- An infrared window that gathers level light from all round and sends it straight down to a receiver. The same piece spreads an emitter's upward light into a level ring.
- 1,200,000 a year, two per product.
- Datum: the seat, z = 0, on the turret's axis, mm.
- Below: a round recess 17 across and 0.8 deep in a black foot, which is polycarbonate at the receiver and ABS at the emitter. The diode is 5 across, and its dome ends at z -0.1.
- Above: a cap 20 across sits at z 4. Its locating ring is 15.9 outside, 13.6 inside and 0.7 deep.
- Outside diameter at most 20.
- A knock under furniture pushes sideways with up to 30 N, 7 above the seat.
- Indoors, dust, wiping with a damp cloth.

The light has to turn through 90° from every side at once, so the lens has a conical pit of 45° in its top. Level rays meet the cone from inside the plastic. Polycarbonate reflects totally above arcsin(1/1.585) = 39°, so the cone needs no mirror coating as long as air stays in the pit. Acrylic's limit is 42°, which leaves less room for rays that aren't quite level.

The cone widens to 5.2 mm across, matching the 5 mm diode below.

A ring under the lens, 16.9 mm outside, drops into the foot's recess and is the joint. The 30 N knock puts 210 N mm on it, under 1 MPa. Polycarbonate also welds to the receiver's foot, which is the same plastic; on the ABS foot the lens is glued. A recess in the top, 16 mm across and 0.8 mm deep, takes the cap's ring.

The mould is polished and gated at the rim, away from the cone. The outer wall tapers by 0.2 mm for release.

The model, in FreeCAD:

```python
"""Turret lens. A clear disc with a conical pit of 45 degrees, which reflects level light from all round straight down onto the diode."""

import FreeCAD as App
import Part
from FreeCAD import Vector

TURRET_R = 10
LENS_H = 4


def spun(*profile):
    """The profile (r, z) revolved about an upright axis."""
    points = [Vector(r, 0, z) for r, z in profile]
    face = Part.Face(Part.makePolygon(points + points[:1]))
    turned = face.revolve(Vector(0, 0, 0), Vector(0, 0, 1), 360)
    return Part.makeSolid(turned.Shells[0])


top, apex = LENS_H - 0.8, (0.2, 0.8)
lens = spun(
    (0, 0),
    (TURRET_R - 3.05, 0),
    (TURRET_R - 3, -0.8),
    (TURRET_R - 1.55, -0.8),
    (TURRET_R - 1.55, 0),
    (TURRET_R - 0.2, 0),
    (TURRET_R - 0.4, LENS_H),
    (TURRET_R - 2, LENS_H),
    (TURRET_R - 2, top),
    (apex[0] + top - apex[1], top),
    apex,
    (0, apex[1]),
)

result = lens
Part.show(result)
```
